- Purpose: pull a glass lid down onto its jar, from a clamp lever on both sides.
- Datum: the line through the lever's two eyes when clamped, at the jar's mid-plane.
- Lever eyes: 3.5 mm inside diameter, about 71 mm out on each side. Above them, the lever's cranks and inward ends fill the space from 56 to 73 mm out, up to 17 mm above the datum.
- Lid: 110 mm in diameter. A groove of 2.2 mm radius runs across its top, with its bottom 70.5 mm above the datum.
- The glass may stand up to 1.75 mm higher or lower.
- It should press the lid down with about 90 N, and still press on the lowest glass.
- Once slack, it swings off the lid and stays on the lever.
- Splashed with drinks. Yearly need: 100,000.

The lid's height varies by 1.75 mm either way, so a stiff hoop would be loose on one jar and jam on the next. The bail has to be its own spring. I form it from 2.5 mm half-hard 304 stainless wire on a CNC former, 3 mm shorter than it sits. On the lowest glass 1.25 mm of that stretch remains.

The program draws that free shape. Formed only 0.5 mm short of the groove, the bail would have a sixth of the stretch and press with about 15 N, and on the lowest glass it would be 1.25 mm loose. So, against a bail with square hooks that only just reaches the groove, each hook is bent about 10 degrees more, each knee 12 degrees more and each top corner 4 degrees less.

The ends turn inward and spring into the lever's eyes. From there the legs rise outside the lever's cranks. They are formed leaning out, from 76 mm from the middle at the hooks to 78 mm at the knees, and the pull draws them in against the eyes. A wide knee, 19 mm up the leg, leans them in to 57.5 mm at the top. The knees and the sloping legs give the spring its bend. At the top the wire's inner side clears the lid's edge by just over 1 mm, so that the bail can swing off. The straight top lies in the lid's groove, which keeps it from sliding.

CAD program (OpenSCAD, mm):

```openscad
// Bail, drawn in the free shape to form, 3 mm shorter than it sits when clamped.
//
// Against a bail that only just reaches the lid's groove, its hooks are bent 10 degrees more, knees 12 more, top corners 4 less.

$fn = 96;

GROOVE_Z = 314;  // bottom of the lid's groove
BEAD_Z = 264;
WIRE = 2.5;
NECK_WIRE = 1.5;
PIVOT_Y = -3.2;  // ahead of the upright bail, which puts the clamp 15 degrees past centre
PIVOT_DROP = 4.1;
CRANK = 16;
BAIL_STRETCH = 3;  // formed this much shorter than it sits
// free corners: x, z; the hooks cross the datum in the eyes, 71 out
BAIL_TIP = [62.7, 2.7];
BAIL_HOOK = [76, -1.6];
BAIL_KNEE = [78.7, 17.2];
BAIL_TOP_X = 57.5;
KNEE_BEND = 15;
NECK_WIRE_Z = BEAD_Z - NECK_WIRE / 2;
PIVOT_Z = NECK_WIRE_Z - PIVOT_DROP;
CRANK_LEAN = asin(-PIVOT_Y / CRANK);
EYE_Z = PIVOT_Z - CRANK * cos(CRANK_LEAN);
BAIL_H = GROOVE_Z + WIRE / 2 - BAIL_STRETCH - EYE_Z;
BEND_STEP = 2;  // degrees of bend per facet

function heading(from, to) = atan2(to[1] - from[1], to[0] - from[0]);

// Stations round one corner: x, z, heading.
function bend(before, corner, after) =
    let (
        way_in = heading(before, corner),
        change = heading(corner, after) - way_in,
        turn = change - 360 * round(change / 360),
        radius = corner[2],
        reach = radius * tan(abs(turn) / 2),
        side = sign(turn) * radius,
        centre_x = corner[0] - reach * cos(way_in) - side * sin(way_in),
        centre_z = corner[1] - reach * sin(way_in) + side * cos(way_in),
        steps = ceil(abs(turn) / BEND_STEP)
    )
    [for (i = [0:steps])
        let (a = way_in + turn * i / steps)
        [centre_x + side * sin(a), centre_z - side * cos(a), a]];

// Straights and arcs through a wire's corners: x, z, bend radius.
function wire_path(corners) =
    let (last = len(corners) - 1)
    [
        [corners[0][0], corners[0][1], heading(corners[0], corners[1])],
        for (i = [1:last - 1]) each bend(corners[i - 1], corners[i], corners[i + 1]),
        [corners[last][0], corners[last][1], heading(corners[last - 1], corners[last])]
    ];

function mirrored(corners) =
    [for (i = [len(corners) - 1:-1:0]) [-corners[i][0], corners[i][1], corners[i][2]]];

function bail_corners() =
    let (half = [
        [BAIL_TIP[0], BAIL_TIP[1], 0],
        [BAIL_HOOK[0], BAIL_HOOK[1], 3],
        [BAIL_KNEE[0], BAIL_KNEE[1], KNEE_BEND],
        [BAIL_TOP_X, BAIL_H, 4]
    ])
    concat(half, mirrored(half));

// Round wire along a path in the XZ plane, its ends cut square.
module wire(path, d) {
    n = $fn;
    last = len(path) - 1;
    points = [
        for (p = path, j = [0:n - 1])
            let (t = 360 * j / n, out = d / 2 * cos(t))
            [p[0] - out * sin(p[2]), d / 2 * sin(t), p[1] + out * cos(p[2])]
    ];
    faces = [
        [for (j = [n - 1:-1:0]) j],
        for (i = [0:last - 1], j = [0:n - 1])
            let (k = (j + 1) % n)
            [i * n + j, i * n + k, (i + 1) * n + k, (i + 1) * n + j],
        [for (j = [0:n - 1]) last * n + j]
    ];
    polyhedron(points = points, faces = faces, convexity = 4);
}

wire(wire_path(bail_corners()), WIRE);
```
